Floor of a folding drone's body, with half of its wing hinges. Outdoors, 0–40 °C; 20,000 a year. From body centre: x across, y aft, z above ground; mm.

- Shell rim: z 9.5, 200 x 39.2, round-ended, wall 1.2; 2 mm screw bosses at (±13.6, ±27.4, 11.7), (±12.4, ±74.6, 30).
- Hinge pins along y, x ±13.6, z 12.1: 5 diameter at |y| 30.6–32.6, 3 beyond 65; 260 N down at |y| 42.6.
- Hinge blocks, |y| 32.6–52.6, swing at radius 5.1; folded, they push inward at |x| 8.5 with 125 N, the end corners of that face chamfered 1.3.
- Detent arms, |y| 53–57, z 8.4: keep from turning.
- Warm circuit board: underside z 10.7.
- Heat plate: 2 mm holes at (11, 15), (−11, −15).
- Flow sensor at (0, 85): window 11 x 0.5; 1.7 mm thread-forming screws x ±8.3, z 13.2.
- Open for camera: |x| < 10.2, y < −81.5; card: x < −16, y 3–15.

The belly is a shallow tray with many fixed points, so I mould it in ABS and paint it to match the shell. Every opening faces up or down, so the tool needs no slides. The floor is 1.2 mm, and a lip rises 1 mm inside the shell's rim.

Half-round seats carry the pins. The inner one takes about two thirds of 260 N: 175 / (5 x 1.5) = 23 MPa, against about 42 for ABS. Webs lead that load straight to the nearest screw. Ribs at x ±4.8 stiffen the floor between the seats.

Where the folded blocks press, the floor is 1.8 mm thick, and the notch corners are rounded by 1.5 mm. The flat floor under the detent arms stops them turning.

Bosses at the inner screws clamp the circuit board; towers reach up to the outer ones. Nine slots under the board let air in, though the heat plate covers three of them, and three at each end let it out. Pegs of 1.9 mm place the heat plate, and a ring seats the window.

The part in FreeCAD (millimetres):

```python
"""Belly."""

import math

import FreeCAD as App
import Part
from FreeCAD import Vector

WALL = 1.2
RIB_DRAFT = 0.6
GAP = 0.2
PEG_D = 1.9
SMALL_PILOT = 1.35
SMALL_BOSS = 3.8
CLEAR = 2.2
HEAD_ROOM = 4.3
PILOT_DEPTH = 7.5
SPINE_LENGTH, SPINE_R = 200, 19.6
SPINE_SPAN = SPINE_LENGTH - 2 * SPINE_R
BELLY_Z = 7
RIM_Z = 9.5
CHAMFER = 2.2
FLOOR_Z = BELLY_Z + WALL
STACK_X, STACK_Y = 13.6, 27.4  # belly screws that also clamp the video board
TOWER_X, TOWER_Y, TOWER_Z, TOWER_D = 12.4, 74.6, 30, 6.5  # belly screws in nose and tail
STACK_HEAD_Z = BELLY_Z + 1.9
STOP_PAD = 0.6  # the belly's floor is thicker where the folded wings bear on it
KEEL_X, KEEL_Y, KEEL_Z = 4.8, (30.8, 71), 11.4  # ribs that stiffen the belly between the hinges
VENT_COUNT, VENT_PITCH, VENT_SIZE = 9, 4.5, (16, 1.8)  # air comes in under the boards
END_VENT_COUNT, END_VENT_PITCH, END_VENT_SIZE, END_VENT_Y = 3, 3.2, (7.4, 1.8), 73  # and leaves fore and aft
HINGE_X, HINGE_Y, HINGE_Z = 13.6, 42.6, 12.1
HINGE_L = 20
KNUCKLE_R = 5.1
KNUCKLE_Y = (HINGE_Y - HINGE_L / 2, HINGE_Y + HINGE_L / 2)
NOTCH_Y = (KNUCKLE_Y[0] - 0.3, KNUCKLE_Y[1] + 0.3)
NOTCH_ROUND = 1.5
PIN_D, PIN_L, PIN_HEAD = 3, 36, (5, 2)  # its head bears on the knuckle, and is the inner journal
E_CLIP_AT = 31.7
SEAT_X, SEAT_YS, SEAT_LEAD = 9.8, ((30.5, 32.3), (65.35, 68.1)), 0.35  # the two ribs that carry a pin, and the lead-in of their seats
CAM_ARM = 7.5
SPRING_Y = KNUCKLE_Y[0] + E_CLIP_AT
CAMERA_Y = -89
CAMERA_X = 9.7
CUT_OUT_X = CAMERA_X + 0.5
CUT_OUT_Y = CAMERA_Y + 7.5
VIDEO_Z = 10.7
SPREADER_PEGS = [(11, 15), (-11, -15)]
CARD = (15, 11, 0.75)
CARD_Y = 9
NAIL_NOTCH = (3.6, CARD[1] + 1.4)
FLOW_Y, FLOW_Z, FLOW_SCREW_X, FLOW_WINDOW = 85, 13.2, 8.3, (11, 0.5)
SIDES = (1, -1)
CORNERS = [(sx, sy) for sx in SIDES for sy in SIDES]


def lean(height, draft):
    return height * math.tan(math.radians(draft))


def across(width, middle=0):
    return middle - width / 2, middle + width / 2


def joined(body, shapes):
    for shape in shapes:
        body = body.fuse(shape).removeSplitter()
    return body


def slab(xs, ys, zs, draft=0):
    """A block of that size at the first z, which narrows toward the second by its draft."""
    (x0, x1), (y0, y1) = sorted(xs), sorted(ys)
    height = abs(zs[1] - zs[0])
    if not draft:
        return Part.makeBox(x1 - x0, y1 - y0, height, Vector(x0, y0, min(zs)))
    sections = []
    for z, inset in zip(zs, (0, lean(height, draft))):
        a, b = Vector(x0 + inset, y0 + inset, z), Vector(x1 - inset, y0 + inset, z)
        c, d = Vector(x1 - inset, y1 - inset, z), Vector(x0 + inset, y1 - inset, z)
        sections.append(Part.makePolygon([a, b, c, d, a]))
    return Part.makeLoft(sections, True, True)


def boss(places, diameter, zs, draft=0):
    """Round bosses or holes of that diameter at the first z, which narrow toward the second by their draft."""
    height = abs(zs[1] - zs[0])
    radii = [diameter / 2, diameter / 2 - lean(height, draft)][:: 1 if zs[1] > zs[0] else -1]
    bases = [Vector(x, y, min(zs)) for x, y in places]
    if draft:
        return [Part.makeCone(*radii, height, base) for base in bases]
    return [Part.makeCylinder(diameter / 2, height, base) for base in bases]


def screw_boss(body, places, tip_z, root_z, diameter=SMALL_BOSS, pilot=SMALL_PILOT):
    """Bosses for thread-forming screws, cored to the wall that they stand on or as deep as a core pin bears."""
    way, depth = math.copysign(1, root_z - tip_z), min(abs(root_z - tip_z), PILOT_DEPTH)
    body = joined(body, boss(places, diameter, (tip_z, root_z + 0.3 * way), -RIB_DRAFT))
    body = body.cut(boss(places, pilot + lean(depth, RIB_DRAFT), (tip_z, tip_z + depth * way), RIB_DRAFT))
    return body.cut(boss(places, pilot + 0.6, (tip_z, tip_z + 0.3 * way), 45))


def oval(profile, span):
    """A body with half-round ends: the (r, z) profile runs round two centres, span apart along y."""
    parts = []
    for side in SIDES:
        centre = Vector(0, side * span / 2, 0)
        points = [centre + Vector(side * r, 0, z) for r, z in profile]
        face = Part.Face(Part.makePolygon(points + points[:1]))
        parts.append(face.extrude(Vector(0, -side * span, 0)))
        parts.append(face.revolve(centre, Vector(0, 0, 1), 180))
    return joined(parts[0], parts[1:])


def slot(size, y, z, height):
    """A slot along x with that overall size."""
    r = size[1] / 2
    x = size[0] / 2 - r
    a, b, c, d = Vector(-x, y - r, z), Vector(x, y - r, z), Vector(x, y + r, z), Vector(-x, y + r, z)
    wire = Part.Wire([
        Part.LineSegment(a, b).toShape(),
        Part.Arc(b, Vector(x + r, y, z), c).toShape(),
        Part.LineSegment(c, d).toShape(),
        Part.Arc(d, Vector(-x - r, y, z), a).toShape(),
    ])
    return Part.Face(wire).extrude(Vector(0, 0, height))


def corners(x, y):
    return [(sx * x, sy * y) for sx, sy in CORNERS]


def cut_pin_seats(body):
    """Half of each seat lies in the shell and half in the belly; squares that stand on a corner chamfer their mouths."""
    journals = ((PIN_HEAD[0], (SEAT_YS[0][0] - GAP, KNUCKLE_Y[0] + GAP)), (PIN_D, (SPRING_Y, KNUCKLE_Y[0] + PIN_L + 2 * GAP)))
    seats = []
    for sx, sy in CORNERS:
        for diameter, (start, end) in journals:
            radius = (diameter + GAP) / 2
            base = Vector(sx * HINGE_X, min(sy * start, sy * end), HINGE_Z)
            seat = Part.makeCylinder(radius, end - start, base, Vector(0, 1, 0))
            squares = []
            for side in SIDES:
                middle = base + Vector(side * (radius - SEAT_LEAD), 0, 0)
                reach = 2 * SEAT_LEAD
                points = [middle + Vector(x, 0, z) for x, z in ((reach, 0), (0, reach), (-reach, 0), (0, -reach), (reach, 0))]
                squares.append(Part.Face(Part.makePolygon(points)).extrude(Vector(0, end - start, 0)))
            seats.append(joined(seat, squares))
    for seat in seats:
        body = body.cut(seat)
    return body


def cut_belly_notches(body):
    heights = (BELLY_Z - 1, RIM_Z + 2)
    body = body.cut(slab(across(2 * CUT_OUT_X), (-SPINE_LENGTH / 2 - 3, CUT_OUT_Y), heights))
    body = body.cut(slab((-SPINE_R - 3, -SPINE_R + NAIL_NOTCH[0]), across(NAIL_NOTCH[1], CARD_Y), heights))  # the card and its ridge pass, and a nail pushes it
    for x, y in corners(HINGE_X - KNUCKLE_R + SPINE_R / 2, HINGE_Y):
        notch = slab(across(SPINE_R, x), across(NOTCH_Y[1] - NOTCH_Y[0], y), heights)
        upright = [e for e in notch.Edges if e.BoundBox.ZLength > 1]
        body = body.cut(notch.makeFillet(NOTCH_ROUND, upright))
    return body


def cut_belly_counterbores(body):
    body = body.cut(boss(corners(STACK_X, STACK_Y), HEAD_ROOM, (STACK_HEAD_Z, BELLY_Z - 1), -RIB_DRAFT))
    return body.cut(boss(corners(TOWER_X, TOWER_Y), HEAD_ROOM, (TOWER_Z - WALL, BELLY_Z - 1), -RIB_DRAFT))


inside = SPINE_R - WALL - 0.1
outside = [(0, BELLY_Z), (SPINE_R - CHAMFER, BELLY_Z), (SPINE_R, RIM_Z), (inside, RIM_Z)]
lip = [(inside - 0.05, RIM_Z + 0.7), (inside - 0.25, RIM_Z + 1), (inside - 1, RIM_Z + 1), (inside - 1.05, FLOOR_Z + 0.4), (inside - 1.45, FLOOR_Z), (0, FLOOR_Z)]
belly = oval(outside + lip, SPINE_SPAN)
in_floor = FLOOR_Z - 0.3
for sx, sy in CORNERS:  # the lip gives way to the detents; lower pin seats
    detent = (sy * NOTCH_Y[1], sy * (SEAT_YS[1][0] - 0.05))
    belly = belly.cut(slab((sx * SEAT_X, sx * (inside - 0.3)), detent, (FLOOR_Z + 0.8, RIM_Z + 2)))
    belly = belly.cut(slab((sx * SEAT_X, sx * SPINE_R), detent, (RIM_Z, RIM_Z + 2))).removeSplitter()
    ribs = [slab(across(WALL, sx * KEEL_X), [sy * y for y in KEEL_Y], (KEEL_Z, in_floor), -RIB_DRAFT)]
    for ys in SEAT_YS:
        ribs.append(slab((sx * SEAT_X, sx * (inside - 0.5)), [sy * y for y in ys], (HINGE_Z, in_floor), -RIB_DRAFT))
        ribs.append(slab((sx * KEEL_X, sx * (SEAT_X + 0.5)), across(1.6, sy * sum(ys) / 2), (KEEL_Z, in_floor), -RIB_DRAFT))
    for x in (HINGE_X - 3.1, HINGE_X + 3.1):  # webs that take each seat's load straight to its screw
        ribs.append(slab(across(WALL, sx * x), (sy * STACK_Y, sy * (SEAT_YS[0][0] + 0.5)), (VIDEO_Z - 0.1, in_floor), -RIB_DRAFT))
    ribs.append(slab(across(2 * 3.1, sx * HINGE_X), (sy * (STACK_Y + 2.5), sy * (SEAT_YS[0][0] + 0.5)), (VIDEO_Z - 0.1, in_floor)))
    for x, top in ((SEAT_X + 1, HINGE_Z), (HINGE_X, VIDEO_Z - 0.4)):
        ribs.append(slab(across(WALL, sx * x), (sy * (SEAT_YS[1][1] - 0.5), sy * TOWER_Y), (top, in_floor), -RIB_DRAFT))
    belly = joined(belly, ribs)
for sy in SIDES:
    belly = joined(belly, [
        slab(across(2 * (HINGE_X - KNUCKLE_R)), (sy * SEAT_YS[0][0], sy * NOTCH_Y[1]), (in_floor, FLOOR_Z + STOP_PAD), RIB_DRAFT),
        slab(across(2 * (HINGE_X - CAM_ARM - GAP)), (sy * HINGE_Y, sy * SEAT_YS[1][1]), (in_floor, FLOOR_Z + STOP_PAD), RIB_DRAFT),
    ])
belly = cut_pin_seats(belly)
belly = belly.cut(slab((-SPINE_R, -inside + 2), across(NAIL_NOTCH[1], CARD_Y), (RIM_Z, RIM_Z + 2)))
belly = joined(belly, boss(corners(STACK_X, STACK_Y), HEAD_ROOM + 2, (VIDEO_Z, FLOOR_Z - 0.3), -RIB_DRAFT))
belly = joined(belly, boss(corners(TOWER_X, TOWER_Y), TOWER_D, (TOWER_Z, FLOOR_Z - 0.3), -RIB_DRAFT))
belly = cut_belly_counterbores(belly)
belly = belly.cut(boss(corners(STACK_X, STACK_Y), CLEAR, (STACK_HEAD_Z, VIDEO_Z)))
belly = belly.cut(boss(corners(TOWER_X, TOWER_Y), CLEAR, (TOWER_Z - WALL, TOWER_Z)))
belly = joined(belly, boss(SPREADER_PEGS, PEG_D, (FLOOR_Z, FLOOR_Z + 1), 3))
belly = screw_boss(belly, [(side * FLOW_SCREW_X, FLOW_Y) for side in SIDES], FLOW_Z, FLOOR_Z)

# seat of the flow window
flow_centre = Vector(0, FLOW_Y, FLOOR_Z)
ring = Part.makeCylinder(FLOW_WINDOW[0] / 2 + 1.1, FLOW_WINDOW[1], flow_centre)
ring = ring.cut(Part.makeCylinder(FLOW_WINDOW[0] / 2 + 0.1, FLOW_WINDOW[1], flow_centre))
belly = joined(belly, [ring])

vents = [slot(VENT_SIZE, (i - (VENT_COUNT - 1) / 2) * VENT_PITCH, BELLY_Z, WALL) for i in range(VENT_COUNT)]
for side in SIDES:
    for i in range(END_VENT_COUNT):
        y = side * END_VENT_Y + (i - (END_VENT_COUNT - 1) / 2) * END_VENT_PITCH
        vents.append(slot(END_VENT_SIZE, y, BELLY_Z, WALL))
vents.append(Part.makeCylinder(FLOW_WINDOW[0] / 2 - 2, WALL, Vector(0, FLOW_Y, BELLY_Z)))
belly = belly.cut(vents)
belly = cut_belly_notches(belly)

result = belly.removeSplitter()
Part.show(result)
```
